Design the holder for a distance sensor that watches how far a springy upright bends. The upright, called the prong, is clamped at its foot and pulled inward at its top by a hot wire. The holder must start from the clamped foot and take no part in the bending.

Datum: the prong's outer face, on its centre line, level with the lower row of foot holes. The M10 foot holes are at 30 mm left and right, at heights 0 and 79. Three of them are yours, with 20 mm washers. The fourth, lower left seen from outside, holds a cable terminal directly on the prong and needs a 26 mm wide space, open downward. The prong ends 34 mm below the datum and is clamped up to 134 mm.

The sensor is M30, weighs 150 g and has two lock nuts, 41 mm across flats and 5 mm thick. It sits 538 mm up, with its face 5 mm off the prong and 41 mm of thread behind that. Dry hall, 200 a year.

Only the sensor's weight acts on this part, so sheet will do. I laser-cut it from 5 mm 5052-H32, an alloy that takes bends well, and crank it with two 45° bends of 10 mm inside radius.

The lower part lies flat on the prong's foot, 116 mm wide, with three 11 mm holes. A 26 mm slot, open at the bottom, leaves the terminal alone.

At 198 mm, above the clamped zone, the sheet steps out by 26 mm. The inner lock nut then stays 21 mm off the prong, and both nuts sit on the sensor's thread with its face at 5 mm. The prong bends inward, away from the arm, so it doesn't push on it.

The arm narrows to 50 mm at the top. That leaves almost 10 mm of rim round the 30.5 mm sensor hole and a full seat for the nuts. Two long slots, 18 mm wide, run along the middle, the lower one through the first bend and on into the crank's slope, where it ends short of the second bend.

The part in OpenSCAD (millimetres):

```openscad
// Sensor arm. The brief's datum lies at x = 0, y = 410, z = 256; y points outward from the prong and z up.

$fn = 96;
eps = 0.01;

CLEARANCE = 11;    // M10

BOW_HALF = 60;
PRONG_Y = 400;
PRONG_THICK = 10;
PRONG_FOOT = 222;
PRONG_OUT = PRONG_Y + PRONG_THICK;
ARM_SHEET = 5;
ARM_CRANK = 26;
ARM_CRANK_Z = 454;
SENSOR_Z = 794;
SENSOR_HOLE = 30.5;
SENSOR_ARM_OUTLINE = both_ends([
    [58, PRONG_FOOT, 2],
    [52, ARM_CRANK_Z - 8],
    [52, ARM_CRANK_Z + ARM_CRANK + 8],
    [25, 738],
    [25, SENSOR_Z + 26, 3]
]);
SENSOR_ARM_SLOT = 18;
UPPER_SLOT = [698, 734];
LOWER_SLOT = 400;
SLOT_IN_CRANK = 17;
ROOT_HOLES = [for (z = [256, 335], x = [30, -30]) [x, z]];
TERMINAL_X = ROOT_HOLES[0][0];
TERMINAL_Z = ROOT_HOLES[0][1];
TERMINAL_SLOT = 26;

// A closed outline from its half at positive first coordinate.
function both_ends(half) = concat(
    half,
    [for (i = [len(half) - 1 : -1 : 0]) [-half[i][0], half[i][1], half[i][2]]]
);

// The arc of radius r that rounds corner p between its neighbours a and b.
function arc(a, p, b, r) =
    let (
        u = (a - p) / norm(a - p),
        v = (b - p) / norm(b - p),
        half = acos(u * v) / 2,
        centre = p + (u + v) / norm(u + v) * r / sin(half),
        from = p + u * r / tan(half) - centre,
        start = atan2(from[1], from[0]),
        turn = (180 - 2 * half) * sign(cross(v, u)),
        steps = ceil($fn * abs(turn) / 360)
    )
    [for (i = [0 : steps]) centre + r * [cos(start + turn * i / steps), sin(start + turn * i / steps)]];

function flat(p) = [p[0], p[1]];

// A polygon. A third number rounds that corner.
module outline(points) {
    n = len(points);
    polygon([
        for (i = [0 : n - 1])
            let (p = points[i])
            each p[2]
                ? arc(flat(points[(i + n - 1) % n]), flat(p), flat(points[(i + 1) % n]), p[2])
                : [flat(p)]
    ]);
}

// A slot along the second coordinate, between the centres of its ends.
module slot(low, high, r) {
    hull()
        for (v = [low, high])
            translate([0, v]) circle(r);
}

// Extrudes an x z sketch along y.
module prism_y(start, end) {
    translate([0, end, 0])
        rotate([90, 0, 0])
            linear_extrude(end - start) children();
}

// Carries no load, so its sensor reads how far the prong bends.
module sensor_arm() {
    t = ARM_SHEET;
    lap = ARM_SHEET * tan(22.5);
    top = SENSOR_Z + 30;
    r = SENSOR_ARM_SLOT / 2;
    y0 = PRONG_OUT;
    y1 = PRONG_OUT + ARM_CRANK;
    z0 = ARM_CRANK_Z;
    z1 = ARM_CRANK_Z + ARM_CRANK;

    difference() {
        intersection() {
            rotate([90, 0, 90])
                linear_extrude(2 * BOW_HALF, center = true)
                    outline([
                        [y0, PRONG_FOOT],
                        [y0 + t, PRONG_FOOT],
                        [y0 + t, z0 - lap, 2 * t],
                        [y1 + t, z1 - lap, 3 * t],
                        [y1 + t, top],
                        [y1, top],
                        [y1, z1, 2 * t],
                        [y0, z0, 3 * t]
                    ]);
            prism_y(y0 - eps, y1 + t + eps) outline(SENSOR_ARM_OUTLINE);
        }

        // slots
        prism_y(y0 - eps, y1 + t + eps) {
            slot(UPPER_SLOT[0], UPPER_SLOT[1], r);
            slot(LOWER_SLOT, z0 + 2, r);
        }
        prism_y(y0 - eps, y0 + t + eps)
            translate([TERMINAL_X, 0])
                slot(PRONG_FOOT - 1, TERMINAL_Z, TERMINAL_SLOT / 2);
        translate([0, y0, z0])
            rotate([45, 0, 0])
                translate([0, 0, -t - eps])
                    linear_extrude(t + 2 * eps) slot(0, SLOT_IN_CRANK, r);

        // prong screws
        prism_y(y0 - eps, y0 + t + eps)
            for (i = [1 : len(ROOT_HOLES) - 1])
                translate(ROOT_HOLES[i]) circle(d = CLEARANCE);

        // sensor
        prism_y(y1 - eps, y1 + t + eps)
            translate([0, SENSOR_Z]) circle(d = SENSOR_HOLE);
    }
}

sensor_arm();
```
